Please design the ring that joins a cleaning robot's top rim to a lit strip below it. Datum: z = 0 at the foot of the rim's lip, robot's centre, y to the rear.

The lip's outside there is 249 mm to each side and 292 mm to front and rear, with 120 mm corners, sides of 3000 mm radius and ends of 1700 mm. It is 3 mm thick, leans in 1.5° as it rises, and is free inside up to z = 10. A red translucent strip, 3 mm thick, must lie flush with the lip's outside from z = −30 to −6, ahead of y = −252. Behind it goes adhesive lamp tape, 10 mm wide, centred at z = −18: 19 lamps at 20 mm pitch, centred on x = 0. The body's shells end at z = −41 and mustn't touch the ring. It carries only these pieces, indoors, near splashes. Yearly need: 300.

The ring has to follow the rim's lip closely all round, so it continues the same 1.5° cone, 0.05 mm inside the lip. That lean is also the draft that thermoforming needs. At 300 a year one forming tool and a trimming fixture are enough. ABS takes the same glue as the rim and strip.

The wall is about 3 mm. Being set in by the thickness of the lip, the band gives the 3 mm strip a seat that brings it flush. The band reaches from z = −40.5 to z = 10. The upper 10 mm is the glued overlap in the lip, and the lower end stays 0.5 mm above the shells. Above and below the strip the band shows as a groove.

Nineteen 6 mm holes at z = −18, all but the outermost 20 mm apart in x, let the lamps shine through from the tape on the inside. Between them the tape has plain wall to stick to. The tape keeps its 20 mm along the wall, which turns into the corners beyond x = ±133 mm, so with holes at x = ±180 mm the outermost lamp at each end would sit 2.6 mm from the middle of its hole and be partly hidden. These two holes are therefore at x = ±177.7 mm. The next lamp inward is only 0.7 mm off, and its hole keeps the even spacing.

CAD program (build123d, mm):

```python
"""Light band. Here z counts from the floor: the foot of the rim's lip, z = 0 in the brief, is at z = 597."""

import math
from functools import cache
from build123d import *

def tan(angle):
    return math.tan(math.radians(angle))


END_R = 1700
SKIN = 3  # wall of the formed covers
RIM = (249, 292, 292, 120, 3000)
RIM_Z = 597
SHOULDER_Z = 610
LIP_DRAFT = 1.5
SHELL_Z = (204, 556)
LED_PITCH = 20
LED_Z = 579
LAMP_END_X = 177.7  # the tape keeps its pitch along the wall, so its end lamps lie short of x = 180
LAMPS = [(k * LED_PITCH, LED_Z) for k in range(-8, 9)] + [(s * LAMP_END_X, LED_Z) for s in (1, -1)]


def across_y(y):
    """The plane at y, with x and z as its axes; it looks to the front."""
    return Plane.XZ.offset(-y)


def rounds(plane, points, d, depth, mode=Mode.ADD):
    """Cylinders that rise from a plane by depth."""
    add([Solid.make_cylinder(d / 2, abs(depth), Plane(plane.from_local_coords((*p, min(depth, 0))), plane.x_dir, plane.z_dir)) for p in points], mode=mode)


def holes(plane, points, d, depth):
    rounds(plane, points, d, depth, Mode.SUBTRACT)


def corner_of(size, reach):
    """Centre of a plan's corner, and the bearings at which it meets the side and the end."""
    half, _, _, r, side_r = size
    end, side = Vector(0, reach - END_R), Vector(half - side_r, 0)
    way, apart = (side - end).normalized(), (side - end).length
    along = ((END_R - r) ** 2 - (side_r - r) ** 2 + apart**2) / (2 * apart)
    centre = end + way * along + Vector(way.Y, -way.X) * math.sqrt((END_R - r) ** 2 - along**2)
    return centre, (centre - side).normalized(), (centre - end).normalized()


def plan(size, z=0, by=0):
    """The rounded outline at height z, drawn in by so much."""
    half, front, rear, r, _ = size
    points = []
    for sx, sy, reach in ((1, 1, rear), (-1, 1, rear), (-1, -1, front), (1, -1, front)):
        centre, side, end = corner_of(size, reach)
        arc = [centre + way * (r - by) for way in (side, (side + end).normalized(), end)][:: sx * sy]
        following = (0, reach - by) if sx * sy > 0 else (half - by, 0)
        points += [Vector(sx * x, sy * y, z) for x, y, *_ in (*arc, following)]
    return Face(Wire([Edge.make_three_point_arc(*(points + points)[k : k + 3]) for k in range(0, 16, 2)]))


def tapered(*faces):
    return Solid.make_loft([f.outer_wire() for f in faces], ruled=True)


def band_body(by, low, high):
    """The cone of the rim's lip, carried on down."""
    return tapered(*(plan(RIM, z, by + (z - RIM_Z) * tan(LIP_DRAFT)) for z in (low, high)))


@cache
def make_light_band():
    low, high = SHELL_Z[1] + 0.5, SHOULDER_Z - 3
    with BuildPart() as band:
        add(band_body(SKIN + 0.05, low, high))
        add(band_body(2 * SKIN, low - 1, high + 1), mode=Mode.SUBTRACT)
        holes(across_y(-240), LAMPS, 6, 60)
    return band.part


result = make_light_band()
```
